One rotating piece is wanted to carry drive from a worm down to a floor-sweeping brush. Two go into each robot, 200,000 a year. z = 0 is the worm's axis, with z up.

The steel worm has one right-hand thread of module 0.6 and a pitch diameter of 6 mm. It runs at 5,000 rpm, 15 mm from the brush axis; the brush should make 125 rpm. The gear chamber is 26.6 mm across and reaches from z −4.1 to 4.1. Below it is a bearing bore that narrows from 7.2 to 7.0 mm at z −13.3, above it one of 6.2 mm up to z 8.

The brush hub has a 4.5 mm square socket from z −18 to −23.5, and a clearance hole for an ST2.2 screw from below. A jammed brush puts 0.05 N m on the piece. Grease above, hair and dust below.

The speeds ask for 40 to 1, so the gear has 40 teeth, and 24 mm of pitch diameter fits the 15 mm distance. The teeth lean 5.7° to follow the worm's thread. A jam puts 50 / 12 = 4.2 N on them, about 5 MPa over a 3.5 mm face.

Acetal suits both the steel worm and the plain bores, so gear and shaft are one moulding with no joint to slip. A 7 mm shaft runs below and a 6 mm journal above. The hub between them is 8 mm high, which leaves 0.1 mm of play at each end of the chamber.

A 4.4 mm square drives the brush, and a 1.7 mm hole in its end takes the screw. The shaft is cored to 3.4 mm from above and the web is recessed to 1.75 mm, as thick as the rim. Without these the thick middle would sink and pull the teeth out of round.

The part in FreeCAD (millimetres):

```python
"""Brush gear."""

import math

import FreeCAD as App
import Part
from FreeCAD import Vector

DRAFT = 0.6
SMALL_PILOT = 1.7
WORM_MODULE = 0.6
WORM_PITCH_R = 3
WORM_LEAD = math.pi * WORM_MODULE
WORM_WHEEL_WIDE = 3.5
BRUSH_TOP_Z = 14
BRUSH_GEAR_Z, BRUSH_TEETH, BRUSH_SHAFT_D, BRUSH_SQUARE, BRUSH_SQUARE_Z = 32, 40, 7, 4.4, 8.5
BRUSH_CASE_DEEP = 4.1


def polar(r, angle, z=0):
    return Vector(r * math.cos(math.radians(angle)), r * math.sin(math.radians(angle)), z)


def centred(long, wide, z):
    x, y = long / 2, wide / 2
    return Part.makePolygon([Vector(-x, -y, z), Vector(x, -y, z), Vector(x, y, z), Vector(-x, y, z), Vector(-x, -y, z)])


def prism(long, wide, z0, z1, draft=DRAFT):
    """A rectangular block that has this outline at z0 and narrows by the draft toward z1."""
    inset = 2 * abs(z1 - z0) * math.tan(math.radians(draft))
    return Part.makeLoft([centred(long, wide, z0), centred(long - inset, wide - inset, z1)], True, True)


def post(d, z0, z1, draft=DRAFT):
    """Round boss or pocket, d across at z0."""
    high = abs(z1 - z0)
    if draft:
        end_r = d / 2 - high * math.tan(math.radians(draft))
        return Part.makeCone(d / 2, end_r, high, Vector(0, 0, z0), Vector(0, 0, 1 if z1 > z0 else -1))
    return Part.makeCylinder(d / 2, high, Vector(0, 0, min(z0, z1)))


def gear(module, teeth, pressure, backlash, phase=0, z=0, addendum=0.95, dedendum=1.25):
    """Outline of involute spur teeth, the first one at the phase angle."""
    pitch, slope = module * teeth / 2, math.radians(pressure)
    base, tip, root = pitch * math.cos(slope), pitch + addendum * module, pitch - dedendum * module

    def half(r):
        lean = math.acos(min(base / r, 1))
        return math.degrees((math.pi * module / 2 - backlash) / 2 / pitch + math.tan(slope) - slope - math.tan(lean) + lean)

    low, edges = max(base, root), []
    for k in range(teeth):
        middle = phase + 360 * k / teeth
        rising, falling = [[polar(r, middle + way * half(r), z) for r in (low, (low + tip) / 2, tip)] for way in (-1, 1)]
        foot0, foot1 = polar(root, middle - half(low), z), polar(root, middle + half(low), z)
        if low > root:
            edges.append(Part.LineSegment(foot0, rising[0]).toShape())
        edges.append(Part.Arc(*rising).toShape())
        edges.append(Part.LineSegment(rising[2], falling[2]).toShape())
        edges.append(Part.Arc(*falling[::-1]).toShape())
        if low > root:
            edges.append(Part.LineSegment(falling[0], foot1).toShape())
        edges.append(Part.LineSegment(foot1, polar(root, middle + 360 / teeth - half(low), z)).toShape())
    return Part.Wire(edges)


def tooth_twist(teeth):
    """Degrees from face to face of a worm wheel."""
    return math.degrees(WORM_WHEEL_WIDE * WORM_LEAD / (2 * math.pi * WORM_PITCH_R) / (WORM_MODULE * teeth / 2))


def worm_wheel(teeth, phase):
    """Right-hand helical teeth that lie along the worm's thread."""
    twist = tooth_twist(teeth)
    bottom = -WORM_WHEEL_WIDE / 2
    section = gear(WORM_MODULE, teeth, 20, 0.08, phase - twist / 2, bottom)
    spine = Part.Wire([Part.LineSegment(Vector(0, 0, bottom), Vector(0, 0, -bottom)).toShape()])
    helix = Part.makeHelix(360 / twist * WORM_WHEEL_WIDE, WORM_WHEEL_WIDE, 1)
    helix.translate(Vector(0, 0, bottom))
    sweep = Part.BRepOffsetAPI.MakePipeShell(spine)
    sweep.setAuxiliarySpine(Part.Wire(helix.Edges), True, 0)
    sweep.add(section)
    sweep.build()
    sweep.makeSolid()
    return sweep.shape()


half, hub, shoulder, end = WORM_WHEEL_WIDE / 2, BRUSH_CASE_DEEP - 0.1, BRUSH_TOP_Z - BRUSH_GEAR_Z, BRUSH_SQUARE_Z - BRUSH_GEAR_Z

wheel = worm_wheel(BRUSH_TEETH, -90)
wheel = wheel.cut(post(19, 0, half, draft=0).cut(post(9, 0, half, draft=0)))
wheel = wheel.fuse(post(9.6, -half, -hub, draft=0))
wheel = wheel.fuse(post(9, half, hub, draft=0))
wheel = wheel.fuse(post(6, hub, 7.5))
wheel = wheel.fuse(post(BRUSH_SHAFT_D, -hub, shoulder))
wheel = wheel.fuse(prism(BRUSH_SQUARE, BRUSH_SQUARE, shoulder, end))
wheel = wheel.cut(post(3.4, 7.5, shoulder + 2))
wheel = wheel.cut(post(SMALL_PILOT, end, shoulder + 2, draft=0))

result = wheel
Part.show(result)
```
